- Overload sensor of one breaker pole: it carries the pole's current and pulls the latch open when that stays too high.
- Current: 100 A continuous without tripping; at 135 A it must trip within 2 h.
- Datum: left face and front end of the copper strap that supports it. The joint may use the first 6 mm.
- Latch hook: 4.8 mm left, 36.5 mm back. The sensor must push it right with about 2 N, moving 1.3 mm including 0.2 mm of play.
- A magnet yoke with a 1.5 mm web sits on the sensor's right face, 23 to 31 mm back, 13 mm wide inside. A case wall stands 2.2 mm left of the strap there.
- Two flexible leads of 10 mm² end 21 mm left and 41.5 mm back, 5.2 mm either side of centre.
- Case: rear wall 45 mm back, side walls 17.5 mm apart.
- Quantity: 200,000 a year.

At 135 A the strip makes 1.8 times the heat it makes at 100 A, and that difference has to work the latch. The current flows through the strip itself, so no separate heater is needed.

I use a copper-cored bimetal of 0.06 ohm mm²/m, 11 x 1.5 mm. Over about 50 mm it gives 100² x 0.06 x 0.05 / 16.5 = 1.8 W, and 3.3 W at 135 A. The trip time is still to be tested.

It is stamped and bent in a progressive die, and nickel plated together with its yoke. The front end lies flat on the strap for 4.7 mm and is brazed there. A joggle then sets the working length 5 mm off the strap, which leaves room for the yoke, the case wall and the bending movement. 25 mm of straight strip follows.

The free end turns left behind the latch to reach the leads. There it widens to 15.4 mm, because leads 5.2 mm off centre would overhang an 11 mm strip.

The foot's rear face is 42 mm back, 3 mm from the case's rear wall. While the strip moves the latch hook 1.3 mm it also tilts, and the foot's left end swings back about 2 mm, which leaves 1 mm. With the leads ending 41.5 mm back, as in the brief, the swing would take up the whole gap. If the foot touches, it holds the strip back just as the latch should open. So I ask the leads' designer to end them 1 mm further forward, 40.5 mm back.

CAD program (build123d, mm):

```python
"""Bimetal. Its free end is a wide foot, to which the flexible leads (shunts) are welded.

x runs to the right and y to the front; the supporting strap's left face is at x = 28.5, its front end at y = 50.
"""

from build123d import *

RISER_X = 28.5
BIMETAL = 1.5
BIMETAL_X = 22
BIMETAL_WIDE = 11
BIMETAL_FOOT = 9.5  # keeps the foot off the case's rear wall, at y = 5, when the strip bends
SHUNT_PATH = [(-6, 34), (7, 23), (7.5, BIMETAL_FOOT)]
SHUNT_Z = 5.2


def outline(points):
    """A polygon; a third number rounds that corner."""
    with BuildSketch() as sketch:
        Polygon(*[p[:2] for p in points], align=None)
        for x, y, r in (p for p in points if p[2:] and p[2]):
            fillet(sketch.vertices().sort_by_distance((x, y, 0))[0], r)
    face = sketch.face()
    return face if face.normal_at().Z > 0 else -face


def band(path, thick):
    """The section of a bent sheet or rib along its centre line; a third number is the inside radius."""
    points, left, right = [Vector(p[:2]) for p in path], [], []
    ways = [(b - a).normalized() for a, b in zip(points, points[1:])]
    for p, corner, u, v in zip(points, path, ways[:1] + ways, ways + ways[-1:]):
        mitre = (u + v).rotate(Axis.Z, 90) * thick / 2 / (1 + u.dot(v))
        for edge, s in ((left, 1), (right, -1)):
            edge.append((*tuple(p + mitre * s)[:2], *[r if s * u.cross(v).Z > 0 else r + thick for r in corner[2:]]))
    return outline(right + left[::-1])


top, low, foot = RISER_X - BIMETAL / 2, BIMETAL_X + BIMETAL / 2, BIMETAL_FOOT - BIMETAL / 2
with BuildPart() as strip:
    with BuildSketch():
        add(band([(top, 50), (top, 44, 2.3), (low, 44 - (top - low), 2.3), (low, 11, 2.3), (low - 5.6, foot, 2.3),
                  (SHUNT_PATH[-1][0], foot)], BIMETAL))
    extrude(amount=BIMETAL_WIDE / 2, both=True)
    with Locations((SHUNT_PATH[-1][0], foot)):
        Box(6, BIMETAL, 2 * SHUNT_Z + 5)

result = strip.part
```
